Two of these cranks turn a gripper piston's push into sideways finger movement, and 20,000 are needed a year. Measured from its pivot, a 4.97 mm shaft: a 4 mm roller on the piston rod lies 16 mm to one side at mid-stroke, and the finger's 5.5 mm round socket lies 16 mm away at right angles. The crank swings 12.6° each way in a slot 6.3 mm wide. Both cranks work on the same roller, from opposite sides, within that width. On its way to the finger it passes a window 15 × 7 mm, between 9.8 and 13.1 mm from the pivot. The roller pushes with up to 176 N, the finger pushes back with up to 185 N, 180 cycles a minute, with grease only.

The crank is small, has a stepped fork and a ball end, and wears at three places. Metal injection moulding in 420 stainless gives the shape at 20,000 a year. Hardening follows, and only bore, fork and tip are ground.

- The hub is 6 mm thick. The fork is cut back to 2.9 mm, just under half, so a second crank turned over fits beside it and one mould serves both sides.
- The fork slot is 4.04 mm for the 4 mm roller, with a round relief at its root for the grinding wheel.
- The finger end is a 5.47 mm ball, because it tilts and rises about 0.4 mm in its socket as the crank swings.
- The cone behind the ball is 5 mm at its root, where 185 N × 6.5 mm / 12.3 mm³ gives 98 MPa. The wider shank stops at 9.5 mm, about level with the window's edge.

The model, in CadQuery:

```python
"""Lever. Bell crank, lying flat. Origin: its pivot; the fork points to -x, the ball tip to -y. Drawn as ground: stock, the grinding allowance on tip, bore and fork, is 0 here."""

import cadquery as cq

PIVOT_X = 16
EDGE = 0.3  # edge break and lead-in
ARM = PIVOT_X  # equal arms: each finger gets half of the piston's force
LEVER_T, LEVER_HUB_D, LEVER_HOLE = 6, 9, 5
FORK_T, FORK_STEP, FORK_L, FORK_SLOT, FORK_R = 2.9, 8, 19, 4.04, 1
FORK_ROOT, FORK_RELIEF_D = 14.8, 4.2
SHANK_L, SHANK_W, LEVER_FILLET, LAP_R = 9.5, 6.6, 1.5, 0.8
TIP_D, TIP_FLAT, TIP_NECK = 5.47, 2.5, (5, 3.1)  # ball tip, the flat on its pole, and the cone that carries it

stock = 0.0

fork = cq.Workplane("XY").center(-FORK_L / 2, 0).rect(FORK_L, LEVER_HUB_D).extrude(LEVER_T / 2, both=True)
shank = (
    cq.Workplane("XY")
    .polyline([(-LEVER_HUB_D / 2, 0), (-SHANK_W / 2, -SHANK_L), (SHANK_W / 2, -SHANK_L), (LEVER_HUB_D / 2, 0)])
    .close()
    .extrude(LEVER_T / 2, both=True)
)
slot = (
    cq.Workplane("XY")
    .center(-FORK_L, 0)
    .slot2D(2 * (FORK_L - FORK_ROOT) + FORK_SLOT - 2 * stock, FORK_SLOT - 2 * stock)
    .extrude(LEVER_T, both=True)
)
# run-out for the grinding wheel
relief = cq.Workplane("XY").center(-FORK_ROOT, 0).circle(FORK_RELIEF_D / 2).extrude(LEVER_T, both=True)

lever = (
    cq.Workplane("XY")
    .circle(LEVER_HUB_D / 2)
    .extrude(LEVER_T / 2, both=True)
    .union(fork)
    .union(shank)
    .edges("|Z")
    .edges(cq.selectors.NearestToPointSelector((-LEVER_HUB_D / 2, -LEVER_HUB_D / 2, 0)))
    .fillet(LEVER_FILLET)
    .edges("|Z")
    .edges("<Y")
    .fillet(FORK_R / 2)
    .cut(slot)
    .cut(relief)
    .edges("|Z")
    .edges("<X")
    .fillet(FORK_R)
)

neck = cq.Solid.makeCone(
    TIP_NECK[0] / 2, TIP_NECK[1] / 2, ARM - SHANK_L, cq.Vector(0, -SHANK_L, 0), cq.Vector(0, -1, 0)
)
ball = (
    cq.Workplane("XZ", origin=(0, -ARM, 0))
    .sphere(TIP_D / 2 + stock)
    .cut(cq.Workplane("XZ", origin=(0, -ARM - TIP_FLAT, 0)).rect(2 * TIP_D, 2 * TIP_D).extrude(TIP_D))
)
lever = lever.union(cq.Workplane(obj=neck)).union(ball)

# half lap: the two forks lie side by side on the roller
lap = (
    cq.Workplane("XY")
    .box(FORK_L, 2 * LEVER_HUB_D, LEVER_T, centered=(False, True, False))
    .edges("|Y")
    .fillet(LAP_R)
    .translate((-FORK_STEP - FORK_L, 0, FORK_T - LEVER_T / 2))
)
lever = lever.cut(lap)

for side in (">Z", "<Z"):
    lever = (
        lever.faces(side)
        .workplane(origin=(0, 0, 0))
        .cskHole(LEVER_HOLE - 2 * stock, LEVER_HOLE + 2 * EDGE, 90)
    )

result = lever
```
